Therapists read the state of each driven joint on an exoskeleton from a glowing ring on its outer cover. This part is that ring. Light comes from a board behind the cover through a 32 mm hole. On the cover's flat seat, round the hole, lies a dark cap 1.5 mm thick with a 36.2 mm opening. The middle of the ring must stay dark and is closed by a disc 29.8 mm across and 1 mm thick, which this part has to carry. All of it is bonded and wiped daily, with no load beyond a fingertip. Four joints on each of 50 products make 200 a year.

The part has to spread light from a 32 mm hole into a narrow band outside the dark disc, so it is opal acrylic, which scatters it.

The outside is 36 mm, a close fit in the cap's opening, and rests on a 2 mm ledge round the light hole. A recess 30 mm across and 1 mm deep holds the disc flush and leaves a visible band 3 mm wide. The 1 mm floor under the disc is left whole. It carries the disc, closes the hole against dirt and leads light outward to the band. At 2 mm overall the ring stands 0.5 mm above the cap, so it can also be seen from the side.

It is a plain round with one recess, turned from bar at one end and parted off.

CAD program (build123d, mm):

```python
"""Light ring."""

import math
from build123d import *

RING = 36
DISC = 30
UP, DOWN = (0, 0, 1), (0, 0, -1)
ON_BASE = (Align.CENTER, Align.CENTER, Align.MIN)


def facing(spot, way=UP):
    return Plane(spot, z_dir=way).location


def drill(spots, way, d, depth, mode=Mode.SUBTRACT):
    with Locations(*[facing(spot, way) for spot in spots]):
        Cylinder(d / 2, depth, align=ON_BASE, mode=mode)


def outline(corners, inset=0):
    """A face through corners (x, y, radius), anticlockwise, drawn in by inset."""
    marks, left = [], lambda v: Vector(-v.Y, v.X)
    for before, here, after in zip(corners[-1:] + corners, corners, corners[1:] + corners[:1]):
        point, radius = Vector(here[:2]), here[2] if len(here) > 2 else 0
        a, b = (point - Vector(before[:2])).normalized(), (Vector(after[:2]) - point).normalized()
        turn = math.atan2(a.cross(b).Z, a.dot(b))
        inward, reach = (left(a) + left(b)).normalized(), math.copysign(radius, turn)
        centre = point + inward * (reach / math.cos(turn / 2))
        if radius and (reach - inset) * turn > 0:
            marks.append([centre - way * (reach - inset) for way in (left(a), inward, left(b))])
        else:
            marks.append([point + inward * (inset / math.cos(turn / 2))])
    with BuildSketch() as sketch:
        with BuildLine():
            for mark, following in zip(marks, marks[1:] + marks[:1]):
                if len(mark) == 3:
                    ThreePointArc(*mark)
                if (mark[-1] - following[0]).length > 1e-4:
                    Line(mark[-1], following[0])
        make_face()
    return sketch.sketch


def turned_line(start, steps, edge=0.3):
    """Radius and z along a stepped shaft, with its outer corners broken."""
    points, sizes = [], [0] + [d for d, _ in steps] + [0]
    for k, (d, end) in enumerate(steps):
        points += [(d / 2 - edge, start), (d / 2, start + edge)] if d > sizes[k] + 2 * edge + 0.4 else [(d / 2, start)]
        points += [(d / 2, end - edge), (d / 2 - edge, end)] if d > sizes[k + 2] + 2 * edge + 0.4 else [(d / 2, end)]
        start = end
    return points


def spin(points):
    """Revolves a line of (radius, z), closed along the axis."""
    corners = [(0, points[0][1])] * (points[0][0] > 0) + list(points) + [(0, points[-1][1])] * (points[-1][0] > 0)
    revolve(Plane.XZ * outline(corners), Axis.Z)


LIGHT_RING = (RING, 2, DISC, 1)  # outside, height, recess, its depth

with BuildPart() as ring:
    spin(turned_line(0, [LIGHT_RING[:2]]))
    drill([(0, 0, LIGHT_RING[1])], DOWN, *LIGHT_RING[2:])

result = ring.part
```
